A rubber track on a remote-controlled mower is tightened by an M16 screw that turns in a fixed abutment on the track beam; 400 of these abutments are needed each year. The screw runs fore and aft, 30 mm above the beam's flat top, which is 120 mm wide between its folds. Nuts on the screw press rearward on the abutment's front face, with up to 5.05 kN when the machine reverses at full torque. Two 6 mm gussets, 30 mm high, meet that face 40 mm to each side of the screw. The track's guide horns pass about 100 mm above the beam, and everything sits in mud and wet grass.

The load tries to fold the abutment backwards at its foot: 5.05 kN x 30 mm = 152 N·m. A plate 96 mm wide and 10 thick has 1,600 mm³ there, so 95 MPa with no help from the gussets. S235 carries that and welds to the beam.

The 96 mm width also gives the gussets a place, with 8 mm of plate outside their middles. The sides rise 34 mm, just past the gussets' tops. From there the outline runs up to a 24 mm radius round the screw, which backs the nuts and keeps the top 54 mm above the beam, well under the horns.

It is a flat laser-cut piece. The hole is 16.5 mm, so the screw turns freely but stays on its line.

The model, in CadQuery:

```python
"""Tension post, about the screw's axis at the middle of the plate's thickness: X across the beam, Y up, Z forward.

BEAM_TOP and IDLER[1], which is the screw's height, are measured from the ground.
"""

import math
import cadquery as cq

IDLER = (480, 210)
BEAM_TOP = 180
TENSION_POST_T = 10
TENSION_POST_HALF = 48
SHOULDER = 4
HEAD_R = 24


def polar(r, angle, centre=(0, 0)):
    return (centre[0] + r * math.cos(math.radians(angle)), centre[1] + r * math.sin(math.radians(angle)))


drop, half = BEAM_TOP - IDLER[1], TENSION_POST_HALF

# where the slope up from the right shoulder touches the round head
touch = math.degrees(math.atan2(SHOULDER, half) + math.acos(HEAD_R / math.hypot(half, SHOULDER)))

result = (
    cq.Workplane("XY")
    .moveTo(-half, drop)
    .lineTo(half, drop)
    .lineTo(half, SHOULDER)
    .lineTo(*polar(HEAD_R, touch))
    .threePointArc((0, HEAD_R), polar(HEAD_R, 180 - touch))
    .lineTo(-half, SHOULDER)
    .close()
    .moveTo(0, 0)
    .circle(16.5 / 2)
    .extrude(TENSION_POST_T / 2, both=True)
)
```
